Two AA cells lie side by side in a plastic battery case, pointing opposite ways. This part joins them in series at one end. It goes in from above, without tools, and must stay put in a parcel drop.

Datum: the case floor, midway between the cells. The cell axes are at ±7.8 mm, 8.05 mm up. The case offers an upright slot 0.4 mm wide and 25.4 mm long, with ribs 4.4 mm wide behind each cell axis. In front, plastic lips 1.3 mm thick leave a 6.4 mm gap at each axis. A plus cap must touch through the gap, but a reversed cell's flat end must not. The lid's hook passes 13.3 mm above the floor.

At the minus pole a coil spring, 4.5 mm inside, is soldered on and presses with up to 6.2 N. The current reaches 1.9 A when both motors stall. Cells may leak a little. Quantity: 40,000 a year.

I stamp it from 0.3 mm brass C260, which solders well and is springy enough for a barb. Nickel plating guards it against leaking cells.

The plate is 25.2 × 12.4 mm, which fits the slot and passes 0.9 mm under the lid's hook. Between the poles its resistance is about 0.062 × 15.6 / (0.3 × 12.4) = 0.26 mΩ, or 0.5 mV at 1.9 A.

Each pole has a pip 0.8 mm high. One meets the plus cap through the gap in the lips, but stays at least 0.5 mm behind their front, so a flat cell end cannot reach it. The other is 4.4 mm across at its foot and centres the spring.

Behind each pole a barb, 2.4 × 4.2 mm, is cut free on three sides and bent back 4.5°. It slides down past the rib and digs in when the plate is pulled up. A 1.6 mm pilot hole locates the strip in the die.

The part in OpenSCAD (millimetres):

```openscad
// Bridge contact.

$fn = 96;

case_h = 18.5;
case_wall = 1.2;
cell_y = 7.8;
cell_z = case_h / 2;
contact_t = 0.3;
contact_w = 9.6;
contact_h = 12.4;
contact_corner = 0.5;
pip_d = 2.8;  // meets a cell's plus cap, or centres a spring
pip_h = 0.8;
barb_w = 2.4;  // lanced backward, it springs with 2 N or more against the rib and digs in
barb_l = 4.2;
barb_root = 1;
barb_rise = 4.5;
pilot_hole = [3, 10.8, 1.6];  // off the middle, height, diameter
pip_y = cell_z - case_wall;

poles = [-cell_y, cell_y];
eps = 0.01;

// The outline of a contact plate that stands on y = 0.
module contact_outline() {
    x = max(poles) + contact_w / 2;
    offset(r = contact_corner) offset(delta = -contact_corner)
        translate([-x, 0]) square([2 * x, contact_h]);
}

module blank() {
    difference() {
        contact_outline();
        translate([pilot_hole[0], pilot_hole[1]]) circle(d = pilot_hole[2]);
        for (x = poles)
            translate([x - barb_w / 2, barb_root]) square([barb_w, barb_l]);
    }
}

// A 45 degree cone on z = 0, its flank carried on to eps below.
module pip() {
    translate([0, pip_y, -eps])
        cylinder(r1 = pip_d / 2 + pip_h + eps, r2 = pip_d / 2, h = pip_h + eps);
}

// The root reaches eps into the plate.
module barb() {
    run = barb_l * cos(barb_rise);
    drop = barb_l * sin(barb_rise);
    rotate([90, 0, 90])
        linear_extrude(barb_w - 0.02, center = true)
            polygon([
                [barb_root - eps, 0],
                [barb_root, 0],
                [barb_root + run, -drop],
                [barb_root + run, contact_t - drop],
                [barb_root, contact_t],
                [barb_root - eps, contact_t]
            ]);
}

difference() {
    union() {
        linear_extrude(contact_t) blank();
        for (x = poles) translate([x, 0, contact_t]) pip();
    }
    for (x = poles) translate([x, 0, 0]) pip();
}
for (x = poles) translate([x, 0, 0]) barb();
```
